A 200 W servo motor drives a toothed belt inside a robot arm. This part mounts the motor on the arm's frame and lets the belt be tensioned.

Origin: motor axis, on top of the frame's posts. x points along the arm, toward the driven pulley.

- Posts with M4 threads at x = ±21, y = 36.8 and -45.2.
- Motor: 60 mm square, shaft down, 50 mm pilot 2.5 long, holes for four M5 screws on a 70 mm circle.
- The pulley's clamp hub, 30 mm across, rises to height 7 and must clear the motor's pilot.
- Room: x from -31.7 to 34.7, and 95 mm across, centred between the posts.
- Peak torque is 1.9 N m, and the belt pulls with up to 200 N.
- The belt needs about 1.5 mm of adjustment either way.
- Indoors, enclosed. 800 a year.

The height is settled first. The hub reaches 7 mm and the motor's pilot hangs 2.5 below its face, so the face must stand above 9.5. A plate 10 mm thick does that without spacers, and gives the M5 motor screws almost two diameters of thread.

It is laser cut from 6061 aluminium, 60 x 94 mm. Only the 50 mm pilot hole is bored to size, with a lead-in, since it alone locates the motor. The same hole lets the pulley's hub reach up inside the plate.

The outline is centred on the posts, not on the motor, so the hole sits 4.2 mm off its middle.

Four slots for M4 screws run along x with 4 mm of travel; away from the driven pulley, the room lets the plate use 1.7 mm of it. Clamped with some 3 kN each, the screws hold 4 x 3 x 0.15 = 1.8 kN by friction, nine times the belt's pull.

The model, in CadQuery:

```python
"""J3 plate."""

import math
import cadquery as cq

CLEAR = {2.5: 2.7, 3: 3.4, 4: 4.5, 5: 5.5, 6: 6.6}  # ISO 273


def ring(pcd, count, start=0, centre=(0, 0)):
    """Spots evenly round a pitch circle."""
    return [polar(pcd / 2, start + 360 * k / count, centre) for k in range(count)]


def polar(r, angle, centre=(0, 0)):
    return (centre[0] + r * math.cos(math.radians(angle)), centre[1] + r * math.sin(math.radians(angle)))


def centres(length, teeth_a, teeth_b, pitch):
    """Distance between two pulleys at which a belt of that pitch length is taut."""
    free = length - (teeth_a + teeth_b) * pitch / 2
    step = (teeth_a - teeth_b) * pitch / math.pi
    return round((free + math.sqrt(free ** 2 - 2 * step ** 2)) / 4, 1)


OUTER_L = 225
NOSE = (OUTER_L, 0)
STROKE_BELT = (291, 40, 48, 3)
J3_AT = polar(centres(*STROKE_BELT), 177, NOSE)  # off the arm's middle: the motor's shaft hangs in the loop of another belt, 5 clear of its teeth
J3_SERVO = (60, 50, 70, 5, 4, 6.5, 56, 14, 30)
J3_PLATE_T = 10  # the pulley's clamp hub lies inside it
SLOT_TRAVEL = 4
J3_POSTS = [(J3_AT[0] + x, y) for x in (-21, 21) for y in (-41, 41)]
J3_PLATE = (60, 94)
J3_TAPS = ring(J3_SERVO[2], 4, 45)

plate = (
    cq.Workplane("XY")
    .center(0, -J3_AT[1])
    .rect(*J3_PLATE)
    .extrude(J3_PLATE_T)
    .edges("|Z")
    .fillet(4)
)

# A bored seat with a lead-in.
plate = (
    plate.faces(">Z")
    .workplane(origin=(0, 0, J3_PLATE_T))
    .cskHole(J3_SERVO[1], J3_SERVO[1] + 1, 90)
)

plate = (
    plate.faces(">Z")
    .workplane(origin=(0, 0, J3_PLATE_T))
    .pushPoints([(x - J3_AT[0], y - J3_AT[1]) for x, y in J3_POSTS])
    .slot2D(SLOT_TRAVEL + CLEAR[4], CLEAR[4])
    .cutThruAll()
)

plate = (
    plate.faces(">Z")
    .workplane(origin=(0, 0, J3_PLATE_T))
    .pushPoints(J3_TAPS)
    .hole(5)
)

result = plate
```
